The lower half of a camera turret's shell rocks with the camera, 11° down to 26° up, over a deck 30 below the tilt axis. Datum: the tilt axis on the centreline, x rearward. The upper half meets it at z 7.6, from x -43 to 59, 56 wide and narrowing to 24 at the tail, with an M3 screw at x 38. An inner frame screws down to it with M3 at (-28, 7) and (26, ±6), also at z 7.6. The camera cover bolts to its front face at x -43 with two M3, 19.2 out at z -11.6; the camera's back is at x -50 and its lead runs rearward. Fixed uprights and a servo rise through the belly within x ±12 and y ±16, with the frame's cheeks out to y 23 above z -10.5. A 3 mm pivot pin ends at y -24.2 on the axis. The turret also pans 90° each way about the vertical through the datum. With the upper half off, a driver must reach two M3 deck screws, 33.4 from that vertical, through the frame's 7 mm hole at (-32.5, -9). A knock of 50 N may hit the side. Fifty a year.

The deck sets the belly's shape. It is 21 deep in front but rises by 12° toward the tail, so at 26° up the tail still passes 2.3 above the deck. A rounded opening, 41 x 39, lets the uprights through at every tilt.

Walls are 2. Pillars 9.6 square rise from the belly to the frame's three screws and the tail screw, and they take a side knock into the frame. Nuts slide into them from the side.

At the front a bulkhead closes the shell, with a notch for the camera's lead. Blocks behind it hold the cover's nuts, and two ribs reach forward to carry a foam pad against the camera's back. A small rib stands 0.4 from the pivot pin's end and keeps it from working out.

It prints in PLA with the parting face on the bed and supports inside. The belly also has a 7 mm hole ahead of the opening, under the frame's. With the turret level and panned 36° left it stands over one deck screw, and 67° right over the other.

The part in CadQuery (millimetres):

```python
"""Turret bottom."""

import math
import cadquery as cq

M3_HOLE = 3.4
NUT_POCKET = 5.7
NUT_SLOT_T = 4.4
FIT, LEAD = 0.2, 0.4  # push fit and lead-in chamfer
WALL, LAYER, SEAM = 2, 0.2, 0.3  # shell wall, printed layer, chamfer at a seam
FOAM_L = 20
FOAM_GAP = 1.4
PIVOT_Y = -12
PIVOT_D = 3
PIVOT_L = 12
TABLE_SCREWS = [(-28, 7), (26, -6), (26, 6)]
POD_W = 9.6
DRIVER_AT, DRIVER_D = (-32.5, -9), 7  # with the turret turned left, a driver passes here to the deck screw under it
T_Y, ROOF_Y, ROOF_Z, PART_Z = 28, 22.5, 19, 7.6
BELLY_Z, JAW_Z = -21, -19.2  # at 11° down this part's underside stays at least 1.2 above the deck
FACE_X, COVER_X, T_CORNER, T_TAIL, T_TAIL_Y = -78.5, -43, 42, 59, 12
TURRET_SECTION = [(T_Y, BELLY_Z), (T_Y, PART_Z), (ROOF_Y, ROOF_Z)]
TURRET_SIDE = [(FACE_X, -14), (FACE_X, 6), (-70, 11.5), (-48.5, ROOF_Z), (39.5, ROOF_Z), (T_TAIL, 9.3), (T_TAIL, -2), (-24, -20), (COVER_X, BELLY_Z), (-70, JAW_Z)]
TURRET_PLAN = [(FACE_X, 14.6), (-61, 25.3), (COVER_X, T_Y), (T_CORNER, T_Y), (T_TAIL, T_TAIL_Y)]
TAIL_FACET = [(T_CORNER, T_Y, PART_Z), (T_TAIL, T_TAIL_Y, PART_Z), (45, 23.5, 16)]
TAIL_SCREW_X = 38
LENS_Z = -4.6
COVER_TOP_SCREW, COVER_SIDE_SCREW = (-48, 0, 13.8), (-63.6, 19.2, -11.6)  # at the head's seat
COVER_SCREWS = [COVER_TOP_SCREW, *[(COVER_SIDE_SCREW[0], s * COVER_SIDE_SCREW[1], COVER_SIDE_SCREW[2]) for s in (-1, 1)]]
COVER_NUT_WALLS, NUT_BLOCK = (2.4, 4.8, 4.8), 5.6
BELLY_HOLE = (-21, 20, 19.5)
CAMERA_X = -63
CAMERA_L = 13
X, Y, Z = cq.Vector(1, 0, 0), cq.Vector(0, 1, 0), cq.Vector(0, 0, 1)
FOOT = (True, True, False)


def block(xs, ys, zs):
    center = (sum(xs) / 2, sum(ys) / 2, sum(zs) / 2)
    return cq.Workplane("XY", origin=center).box(*(abs(b - a) for a, b in (xs, ys, zs)))


def bore(point, way, d, depth, lead=0):
    """A hole from point along way, with a lead-in at its mouth."""
    hole = cq.Workplane(cq.Plane(point, normal=way)).circle(d / 2).extrude(depth)
    if lead:
        hole = hole.union(cq.Workplane(obj=cq.Solid.makeCone(d / 2 + lead, d / 2, lead, cq.Vector(point), way)))
    return hole


def nut_slot(place, length):
    """Room for an M3 nut that slides in from the side, along the x of place."""
    half = NUT_POCKET / 2
    corner = half / math.cos(math.pi / 6)
    points = [(length, -half), (length, half), (-corner / 2, half), (-corner, 0), (-corner / 2, -half)]
    return cq.Workplane(place).polyline(points).close().extrude(NUT_SLOT_T)


def bridge(point, up, span, across, hole=M3_HOLE):
    """Two steps, a layer high each, in the ceiling of a pocket: the printer bridges them round the hole."""
    ceiling = cq.Plane(point, across, up)
    wide = cq.Workplane(ceiling).box(span, hole, LAYER, centered=FOOT)
    return wide.union(cq.Workplane(ceiling).box(hole, hole, 2 * LAYER, centered=FOOT))


def prism(plane, points, half, inset=0):
    profile = cq.Workplane(plane).workplane(offset=-half).polyline(points).close()
    if inset:
        profile = profile.offset2D(-inset, "intersection")
    return profile.extrude(2 * half)


def both_sides(half):
    """A whole cross-section from its right half."""
    return half + [(-y, z) for y, z in reversed(half)]


def facet(body, corners, inset=0):
    """Cuts a corner off on both sides; the three points lie on the right one."""
    for side in (1, -1):
        a, b, c = (cq.Vector(x, side * y, z) for x, y, z in corners)
        out = (b - a).cross(c - a).normalized()
        out = out * math.copysign(1, out.y * side)
        body = body.cut(cq.Workplane(cq.Plane(a - out * inset, normal=out)).rect(200, 200).extrude(50))
    return body


TABLE_NUTS = [cq.Plane((x, y, PART_Z - 2), X * math.copysign(1, -x), -Z) for x, y in TABLE_SCREWS]
TAIL_NUT = cq.Plane((TAIL_SCREW_X, 0, PART_Z - 2), X, -Z)
COVER_NUTS = [cq.Plane((COVER_X + wall, y, z), Z if y else Y, X) for (_, y, z), wall in zip(COVER_SCREWS, COVER_NUT_WALLS)]


def turret_body(inset=0):
    """The plain outer form of the whole turret, upper half and camera cover included; with an inset, the room in it."""
    turret = (
        prism("XZ", TURRET_SIDE, T_Y + 1, inset)
        .intersect(prism("YZ", both_sides(TURRET_SECTION), -FACE_X + 1, inset))
        .intersect(prism("XY", [(x, -y) for x, y in TURRET_PLAN] + TURRET_PLAN[::-1], -BELLY_Z + 1, inset))
    )
    return facet(turret, TAIL_FACET, inset)


# Bulkhead, pillars and nut blocks stand in the room
room = turret_body(WALL).cut(block((FACE_X, COVER_X + WALL), (-T_Y, T_Y), (BELLY_Z, ROOF_Z)))
for x, y in TABLE_SCREWS + [(TAIL_SCREW_X, 0)]:
    room = room.cut(block((x - POD_W / 2, x + POD_W / 2), (y - POD_W / 2, y + POD_W / 2), (BELLY_Z, PART_Z)))
room = room.cut(block((TABLE_SCREWS[-1][0] - POD_W / 2, TAIL_SCREW_X), (-POD_W / 2, POD_W / 2), (BELLY_Z, PART_Z)))
# A rib keeps the pivot pin from working out
room = room.cut(block((-PIVOT_D, PIVOT_D), (-T_Y, PIVOT_Y - FIT - PIVOT_L - LEAD), (-PIVOT_D, PART_Z)))
for _, y, z in COVER_SCREWS[1:]:
    room = room.cut(block((COVER_X, COVER_NUTS[1].origin.x + NUT_BLOCK), (y - math.copysign(5, y), math.copysign(T_Y, y)), (BELLY_Z, z + 4)))

bottom = (
    turret_body()
    .cut(room)
    .intersect(block((COVER_X, T_TAIL + 1), (-T_Y - 1, T_Y + 1), (BELLY_Z - 1, PART_Z)))
)
rim = max(bottom.faces(">Z").vals(), key=lambda face: face.Area())
bottom = bottom.newObject(rim.outerWire().Edges()).chamfer(SEAM)

# Openings for the tilt servo mount and the driver, a notch for the camera's plug, two ribs for the camera's foam pad
bottom = bottom.cut(block(BELLY_HOLE[:2], (-BELLY_HOLE[2], BELLY_HOLE[2]), (BELLY_Z, 0)).edges("|Z").fillet(8))
bottom = bottom.cut(bore((*DRIVER_AT, BELLY_Z), Z, DRIVER_D, -BELLY_Z))
bottom = bottom.cut(block((COVER_X, COVER_X + WALL), (-6, 6), (LENS_Z - 4, PART_Z)))
for side in (-1, 1):
    bottom = bottom.union(block((CAMERA_X + CAMERA_L + FOAM_GAP, COVER_X), (side * 6, side * FOAM_L / 2), (LENS_Z - 8, PART_Z)))
bottom = bottom.faces("<X").edges().chamfer(LEAD)

for place in TABLE_NUTS + [TAIL_NUT]:
    bottom = (
        bottom.cut(nut_slot(place, 6))
        .cut(bridge(place.origin - Z * NUT_SLOT_T, -Z, NUT_POCKET, across=Y))
        .cut(bore((place.origin.x, place.origin.y, PART_Z), -Z, M3_HOLE, 8, 0.3))
    )
for place in COVER_NUTS[1:]:
    bottom = (
        bottom.cut(nut_slot(place, 5))
        .cut(bore((COVER_X, place.origin.y, place.origin.z), X, M3_HOLE, COVER_NUT_WALLS[1] + NUT_BLOCK))
    )

result = bottom
```
